A tow tractor's battery box weighs about 320 kg and is lowered in and lifted out whole. Four of these eyes, two on each end wall, take the hooks of a spreader beam with upright chains.

1. The part is fixed for good to a 6 mm steel wall, whose outer face is the datum.
2. The lid's edge stands 16 mm out from that wall, about 120 mm above the hook. The chains' centre lines must pass at least 15 mm outside it.
3. The hooks need a 26 mm hole.
4. The box may hang on two eyes only, and be jerked: count 3.1 kN upward on one.
5. The eye may stand out at most 80 mm, because of the bay's walls.
6. Under the bonnet, in damp air; 240 a year.

Since the chains hang upright, the hook's position decides whether they touch the lid. I put the hole 38 mm from the wall, so the chain's line passes 22 mm outside the lid's edge.

The eye is a flat plate set on edge, laser-cut from 10 mm S235, which welds well to the box. The 26 mm hole has an outer corner of 24 mm radius about it, so 11 mm of steel remains around it and the part ends 62 mm out.

The lift bends the root with 3.1 kN × 38 mm = 118 N m. The root is 66 mm tall, which keeps the stress at 118,000 / (10 × 66² / 6) = 16 MPa. Of those 66 mm, 42 lie below the hole's centre: the lower edge slopes down to the wall like a gusset and lengthens the weld on the thin wall.

The part in FreeCAD (millimetres):

```python
"""Lifting eye. Four take the hooks of a spreader, whose chains pass outside the lid."""

import FreeCAD as App
import Part
from FreeCAD import Vector

LIFTING_EYE = (26, 38)
LIFTING_EYE_T = 10

hole, reach = LIFTING_EYE
corners = [(0, -42), (reach + 24, -22), (reach + 24, 24), (0, 24)]
points = [Vector(x, -LIFTING_EYE_T / 2, z) for x, z in corners]
part = Part.Face(Part.makePolygon(points + points[:1])).extrude(Vector(0, LIFTING_EYE_T, 0))

# rounded corners at the outer end
outer = [e for e in part.Edges if e.CenterOfMass.x > reach + 23.9 and e.BoundBox.YLength > LIFTING_EYE_T / 2]
part = part.makeFillet(24, outer)

part = part.cut(Part.makeCylinder(hole / 2, LIFTING_EYE_T, Vector(reach, -LIFTING_EYE_T / 2, 0), Vector(0, 1, 0)))

result = part
Part.show(result)
```
